Fifty-eight fixed vanes in a ring turn steam from the shaft's direction to about 17 degrees from the plane of a turbine wheel, measured at mid-height. Please design the vane.

It bridges two slotted bands, each 72 mm wide along the shaft. The inner one lies between radius 264 and 272 mm, the outer one between 466 and 474 mm. Each end is to be joined from the back of its band, so leave room for that inside the slot. The trailing edge is straight, passes 28 mm beside the shaft axis and lies 65 mm from the inlet edge of the bands.

The steam is at up to 150 C and sometimes wet, leaving at about 430 m/s. Take 600 N along the shaft at the inner end as the average load; beside the ring's joint it is about twice that. With 24 turbines a year, we need about 1,400 vanes.

At 1,400 a year a drawn profile pays: each vane is sawn off, and only its ends are milled. That requires one section from end to end, so the outlet angle drifts from about 15 degrees at the root to 20 at the tip. Stainless 420 stands up to fast wet steam; it needs preheating for the weld.

The section is 49 mm wide along the shaft and about 10 mm thick. At mid-height the pitch is 40 mm and the throat about 11.5 mm, and asin(11.5 / 40) gives the 17 degrees. The trailing edge is 1.6 mm thick.

The ends are curved to radii of 268 and 470 mm about the shaft. Each stops 4 mm below the back of its band, which leaves the slot open for weld.

As a cantilever, with the bands stopping it from bending sideways, it sees 600 N × 194 mm / 3,200 mm³ ≈ 36 MPa, and about twice that beside the joint. The section modulus is an estimate.

The part in CadQuery (millimetres):

```python
"""Vane. One section from end to end. The origin is the root of the trailing edge."""

import cadquery as cq

LEAN = 28
PROFILE = [(14, 5), (-53, -17), (-63, -70), (-35, -17)]  # corners of tail, back, nose and belly
PROFILE_RADII = (0.8, 44, 4, 70)
ROOT_R, TIP_R, BAND_T, BAND_W = 272, 466, 8, 72
INNER_BAND_R = ROOT_R - BAND_T
VANE_WELD = 4
VANE_END_R = (INNER_BAND_R + VANE_WELD, TIP_R + BAND_T - VANE_WELD)  # the welds fill the slots up to the backs of the bands
RIM_R = 500


def vane_section():
    section = cq.Sketch().polygon(PROFILE + PROFILE[:1])
    for (x, y), radius in zip(PROFILE, PROFILE_RADII):
        corner = cq.selectors.NearestToPointSelector((x, y, 0))
        section = section.reset().vertices(corner).fillet(radius)
    return section.reset()


ring = (
    cq.Workplane("XY", origin=(-ROOT_R, LEAN, 0))
    .circle(VANE_END_R[1])
    .circle(VANE_END_R[0])
    .extrude(BAND_W, both=True)
)

vane = (
    cq.Workplane("YZ", origin=(-ROOT_R, 0, 0))
    .placeSketch(vane_section())
    .extrude(RIM_R)
    .intersect(ring)
)

result = vane
```
